- The plain face of a toy robot's turning eye. It also hides the end of the steel shaft behind it.
- Datum: the bottom of the round seat in the front of the eye, an ABS gear.
- The seat is 17.2 mm in diameter and 1.0 deep. The shaft ends 0.7 mm below its bottom.
- Two holes of 2.4 mm pass through the 1.2 mm wall under the seat, 5.6 mm either side of the axis. Behind the wall the eye is hollow for 3.4 mm, with a 4.5 mm hub in the middle.
- The eye turns at 61 rpm inside a closed clear head; the cap carries no load.
- It must never come loose: it would be a small part in a toy for three-year-olds.
- Make 400,000 a year.

A plain disc does the job: 17 mm across and 1.2 mm thick, so it drops into the seat with 0.1 mm all round and stands 0.2 mm proud of the rim. It covers the shaft's bore completely.

Screws would show, and glue depends on the operator. Two moulded studs of 2.2 mm go through the holes instead, and their ends are melted into heads 3.8 mm across and 1.1 mm high. The heads can't pull back through 2.4 mm holes. They stay within the hollow, 2.3 mm short of the eye's back, and clear the hub by 1.4 mm.

ABS stakes well and takes the white colour right through. The part is injection moulded, with the gate on the tip of one stud. The mark melts away when the stud is staked, and the face stays clean.

The model, in CadQuery:

```python
"""Eye cap. It covers the end of the eye's shaft."""

import cadquery as cq

WALL = 1.3
FIT = 0.1  # between mouldings that only locate each other
STAKE, STAKE_HEAD, STAKE_HEAD_H = 2.2, 3.8, 1.1  # heat-staked studs
EYE_T = 4.7
EYE_CAP_R, EYE_CAP_T, EYE_STUDS = 8.5, 1.2, [(-5.6, 0), (5.6, 0)]
EYE_SEAT = EYE_T - FIT


def rod(at, d, start, end):
    return cq.Workplane("XY", origin=(at[0], at[1], start)).circle(d / 2).extrude(end - start)


def stud(at, root, face, staked):
    """A stud that stands down through a wall to its far face; staking melts its end into a head."""
    if staked:
        return rod(at, STAKE, root, face).union(rod(at, STAKE_HEAD, face, face - STAKE_HEAD_H))
    return rod(at, STAKE, root, face - STAKE_HEAD_H * (STAKE_HEAD / STAKE) ** 2)


staked = True

cap = cq.Workplane("XY").circle(EYE_CAP_R).extrude(EYE_CAP_T)
for at in EYE_STUDS:
    cap = cap.union(stud(at, 0, EYE_T - WALL - EYE_SEAT, staked))

result = cap
```
